Two 6003 ball bearings carry each rotor shaft of a drone, and something must keep their inner rings apart while a central screw squeezes the whole stack with about 15 kN. Measured along the shaft from the motor's seat, the lower bearing ends at 12 mm and the upper one starts at 30; the shaft is 17.01 mm across, the inner rings reach out to about 22.8 mm, and the outer rings stand still and must not be touched. It turns with the shaft at up to 3,100 rpm inside the sealed bearing space, and 16,000 are needed a year.

This is a compression ring whose length sets the bearings, so it wants square ends and a stiff material. Free-cutting steel bar, turned and parted off, gives both in one short cycle. The parted end is then faced to length.

The length is 18 mm, exactly the space between the inner rings. The outside is 21 mm, which stays 0.9 mm inside the inner ring's edge all round and so can't reach the seals or the outer ring. The bore is 17.1 mm. It slides over the 17.01 mm shaft without a press, yet can't sit far enough off centre to matter for balance.

That leaves 117 mm² of section. Under 15 kN the stress is 15,000 / 117 = 128 MPa, well within what this steel bears, so the stack stays tight. The steel is left bare, with a film of oil against rust.

The part in FreeCAD (millimetres):

```python
"""Bearing spacer."""

import FreeCAD as App
import Part
from FreeCAD import Vector

BEARING_BORE = 17
BEARING_W = 10
BEARING_Z = (2, 30)
SPACER_D, SPACER_BORE, SPACER_Z = 21, BEARING_BORE + 0.1, (BEARING_Z[0] + BEARING_W, BEARING_Z[1])


def disc(d, z0, z1):
    """A round disc of diameter d on the Z axis, from z0 to z1."""
    return Part.makeCylinder(d / 2, z1 - z0, Vector(0, 0, z0))


spacer = disc(SPACER_D, *SPACER_Z).cut(disc(SPACER_BORE, *SPACER_Z))

result = spacer
Part.show(result)
```
